A robot thumb needs a backbone that carries its servo and joins its root pivot to its knuckle. Datum: the knuckle pivot, as (x toward the thumb's back, z toward its tip) in mm. The thumb's base holds a 2 mm pin at (-8, -54), on which the frame turns. The first phalanx turns with its own 2 mm pin at (0, 0). Both neighbours straddle the frame with gaps of 9.1 mm.

A coupling rod, 3 mm thick, swings on a fixed 2 mm pin at (4, 4.6). The servo is 12 wide and fills x from -11.5 to 1 and z from -18 to -48; it has M2 threads in its x = 1 face at z = -24 and -43 and pulls with up to 330 N. A cover is held by one M2 screw at z = -33.5 and must clear the servo's screw heads. 200 a year.

Lugs, a slot, a spine and a leg in one small piece mean a lot of milling or one casting. It is investment cast in 304 stainless steel, then reamed in line and polished. Steel lets the lugs stay slim: only 1.5 to 2.3 mm of metal surrounds each 2 mm pin.

The frame is 8.8 mm wide, 0.3 less than the neighbours' gaps. A 3.3 mm slot at the knuckle takes the coupling rod and leaves two cheeks of 2.75 mm. The servo's 330 N on the knuckle pin gives 330 / (2 x 2.75 x 2) = 30 MPa.

The spine is 4.5 mm thick and lies flat on the servo's face, with two clearance holes for its screws. Below the servo a leg turns back to the root pivot, 2.7 mm clear of the case. A pad 2.2 mm high lifts the cover's seat just above the 2 mm screw heads. Turning holes are reamed 0.05 mm over size; the rod's pin is pressed in.

CAD program (build123d, mm):

```python
"""Thumb frame."""

import math
from functools import cache
from types import SimpleNamespace as Sizes
from build123d import *

PITCH = {2: 0.4, 2.5: 0.45, 3: 0.5, 4: 0.7, 5: 0.8, 6: 1, 8: 1.25, 10: 1.5}
CLEAR = {2: 2.4, 2.5: 2.9, 3: 3.4, 4: 4.5, 5: 5.5, 6: 6.6, 8: 9, 10: 11}
EDGE = 0.3  # lead-in on turned and bored edges
RUN = 0.05  # over its nominal size, the hole that a dowel turns or slides in
PIN = 2
PIN_RUN = PIN + RUN
TONGUE_W = 8.8
ROD_SLOT = 3.3
EYE = 2.3
ANCHOR_PIN = (4, 4.6)
KNUCKLE_FOOT = (1, 4, 7.5, -21)
SERVO_SCREWS = (-24, -43)
THUMB_ROOT = (-8, -54)
THUMB_SPINE = 5.5
THUMB_SHELL_SCREW, THUMB_PAD = -33.5, 2.2


def polar(r, angle, z=0):
    return Vector(r * math.cos(math.radians(angle)), r * math.sin(math.radians(angle)), z)


ALONG_X = Rot(0, 90, 0)
ALONG_Y = Rot(-90, 0, 0)
HOLES = []  # the hole table: each hole as it is drawn


def drill(places, d, deep, sink=0, pitch=0, reamed=False, blind=False):
    """Holes in the piece being built, each going down its place's z; sink is the diameter of a countersink, and a blind one ends in the drill's point."""
    mouth = [(sink + 0.1, 0.05, 0), (d, (d - sink) / 2)] if sink else [(d, 0, 0)]
    hole = turned([(0, mouth[0][1]), *mouth, (d, -deep, 0), (0, -deep - 0.3 * d * blind)])
    add([hole.moved(place) for place in places], mode=Mode.SUBTRACT)
    HOLES.extend(Sizes(place=place, d=d, deep=deep, sink=sink, pitch=pitch, reamed=reamed, blind=blind) for place in places)


def tap(places, d, deep, pitch=0):
    drill(places, d, deep, pitch=pitch or PITCH[d])


def ream(places, d, deep, blind=False):
    drill(places, d, deep, reamed=True, blind=blind)


def chamfered(steps):
    """A turned outline from corners (diameter, z) that run clockwise, as (r, z) with a lead-in on each outside corner; a third figure is that corner's own lead-in."""
    corners, outline = [Vector(s[0] / 2, s[1]) for s in steps], []
    for k, corner in enumerate(corners):
        back, on = (corners[k - 1] - corner).normalized(), (corners[(k + 1) % len(corners)] - corner).normalized()
        lead = steps[k][2] if len(steps[k]) > 2 else EDGE
        square_outside = back.cross(on).Z > 0.99 and corner.X > 0
        outline += [corner + back * lead, corner + on * lead] if square_outside and lead else [corner]
    return [(round(p.X, 4), round(p.Y, 4)) for p in outline]


def half_section(steps):
    with BuildSketch(Plane.XZ) as sketch:
        Polygon(*chamfered(steps)[::-1], align=None)
    return sketch.sketch


def turned(steps):
    with BuildPart() as part:
        revolve(half_section(steps), Axis.Z)
    return part.part


def belt(circles, plane=Plane.XY):
    """The outline that a belt takes round circles (x, y, r), listed anticlockwise."""
    spans = []
    for (x0, y0, r0), (x1, y1, r1) in zip(circles, circles[1:] + circles[:1]):
        out = math.degrees(math.atan2(y1 - y0, x1 - x0) - math.acos((r0 - r1) / math.hypot(x1 - x0, y1 - y0)))
        spans.append((Vector(x0, y0) + polar(r0, out), Vector(x1, y1) + polar(r1, out), out))
    with BuildSketch(plane) as sketch:
        with BuildLine():
            for (x, y, r), before, span in zip(circles, spans[-1:] + spans, spans):
                if r:
                    ThreePointArc(before[1], Vector(x, y) + polar(r, before[2] + (span[2] - before[2]) % 360 / 2), span[0])
                Line(span[0], span[1])
        make_face()
    return sketch.sketch


def across(at, width):
    """The place of a pin's hole at (x, z), on the +y side of a piece that wide."""
    return Pos(at[0], width / 2, at[1]) * ALONG_Y


def cut_gap(width, z0, z1, x0=-20, x1=20):
    """A gap between two cheeks of the piece being built."""
    with Locations(((x0 + x1) / 2, 0, (z0 + z1) / 2)):
        Box(x1 - x0, width, z1 - z0, mode=Mode.SUBTRACT)


def knuckle_lugs():
    return belt([(0, 0, 3), (KNUCKLE_FOOT[1], -6, 0), (KNUCKLE_FOOT[2], -6, 0), (*ANCHOR_PIN, EYE + 0.2)], Plane.XZ)


def knuckle_holes(wide):
    ream([across((0, 0), wide)], PIN_RUN, wide)
    ream([across(ANCHOR_PIN, wide)], PIN, wide)


@cache
def thumb_frame_casting():
    """From the thumb's knuckle: lugs, a spine that carries the servo, and a leg down to the root pivot."""
    under, top = KNUCKLE_FOOT[0], THUMB_SPINE
    with BuildPart() as part:
        extrude(knuckle_lugs(), TONGUE_W / 2, both=True)
        with BuildSketch(Plane.XZ):
            Polygon((under, -4), (under, THUMB_ROOT[1]), (top, THUMB_ROOT[1]), (top, -4), align=None)
        extrude(amount=TONGUE_W / 2, both=True)
        extrude(belt([(*THUMB_ROOT, 3.3), (top - 3.3, THUMB_ROOT[1], 3.3)], Plane.XZ), TONGUE_W / 2, both=True)
        with Locations((top, 0, THUMB_SHELL_SCREW)):  # the shell's seat, as high as the servo's screws
            Box(THUMB_PAD, TONGUE_W, 7, align=(Align.MIN, Align.CENTER, Align.CENTER))
        cut_gap(ROD_SLOT, -3.5, 10)
    return part.part


under, top = KNUCKLE_FOOT[0], THUMB_SPINE
with BuildPart() as part:
    add(thumb_frame_casting())
    knuckle_holes(TONGUE_W)
    ream([across(THUMB_ROOT, TONGUE_W)], PIN_RUN, TONGUE_W)
    drill([Pos(top, 0, z) * ALONG_X for z in SERVO_SCREWS], CLEAR[2], top - under)
    tap([Pos(top + THUMB_PAD, 0, THUMB_SHELL_SCREW) * ALONG_X], 2, top + THUMB_PAD - under)

result = part.part
```
